Users of a boat toilet pump it by pulling and pushing this handle, often with wet hands.
- Datum: the shoulder on top of the pump's rod, z upward.
- Rod: 12 mm across, brass, with a 3/8-16 UNC thread 20 mm long above the shoulder.
- At the bottom of each stroke the handle lands on a rubber bumper, 23 mm across, just below z 0.
- Force: 200 N up or down, some 50 N sideways.
- The pump with its handle down should stay low: nothing above z 50.
- Salt water, cleaners, knocks; it must not loosen on its thread.
- Quantity: 10,000 a year.

A wet hand pulls best under an overhang and pushes best on a broad crown. So the knob flares from a 25 mm base to 48 mm at z 27, then closes in a rounded top at 35 mm, below the limit. The flat base covers the 23 mm bumper.

Phenolic, compression moulded, is hard and doesn't soften or creep under the hand's load. It is too brittle for a good thread, so it is moulded round a brass insert, 14 mm across and 24 mm long. The insert is blind and keeps water off the rod's end. Only its tightness on the rod's shoulder stops it from loosening, which is to be tested. A groove 4 mm wide locks the insert in the phenolic: 200 N over 176 mm² of phenolic is about 1.1 MPa in shear.

At least 5 mm of phenolic surrounds the insert at the base, and 11 mm lies above it. The shape has no thin edges, and the mould parts at the widest line.

The model, in CadQuery:

```python
"""Knob."""

import math

import cadquery as cq

INSERT_D = 14
INSERT_L = 24
KNOB_D = 48
KNOB_H = 35
KNOB_WIDEST = 27

r = KNOB_D / 2
insert_r = INSERT_D / 2

# Flank: a convex arc of radius 34 from the foot to the widest point
foot = (12.5, 3.5)
dx, dy = r - foot[0], KNOB_WIDEST - foot[1]
chord = math.hypot(dx, dy)
sagitta = 34 - math.sqrt(34**2 - (chord / 2) ** 2)
flank_mid = (
    (foot[0] + r) / 2 + sagitta * dy / chord,
    (foot[1] + KNOB_WIDEST) / 2 - sagitta * dx / chord,
)


def rim(angle):
    """Point on the rim's arc, at an angle from its widest point."""
    a = math.radians(angle)
    return (r - 6.5 + 6.5 * math.cos(a), KNOB_WIDEST + 6.5 * math.sin(a))


# Crown: a shallow dome centred on the axis
rim_end = rim(83)
drop = KNOB_H - rim_end[1]
crown_r = (rim_end[0] ** 2 + drop**2) / (2 * drop)
half = math.asin(rim_end[0] / crown_r) / 2
crown_mid = (crown_r * math.sin(half), KNOB_H - crown_r * (1 - math.cos(half)))

result = (
    cq.Workplane("XZ")
    .moveTo(0, KNOB_H)
    .lineTo(0, INSERT_L)
    # pocket for the insert, with a rib in the insert's groove
    .lineTo(insert_r, INSERT_L)
    .lineTo(insert_r, 14)
    .lineTo(insert_r - 1, 14)
    .lineTo(insert_r - 1, 10)
    .lineTo(insert_r, 10)
    .lineTo(insert_r, 0)
    # outside of the knob
    .lineTo(12.3, 0)
    .lineTo(*foot)
    .threePointArc(flank_mid, (r, KNOB_WIDEST))
    .threePointArc(rim(83 / 2), rim_end)
    .threePointArc(crown_mid, (0, KNOB_H))
    .close()
    .revolve(360, (0, 0, 0), (0, 1, 0))
)
```
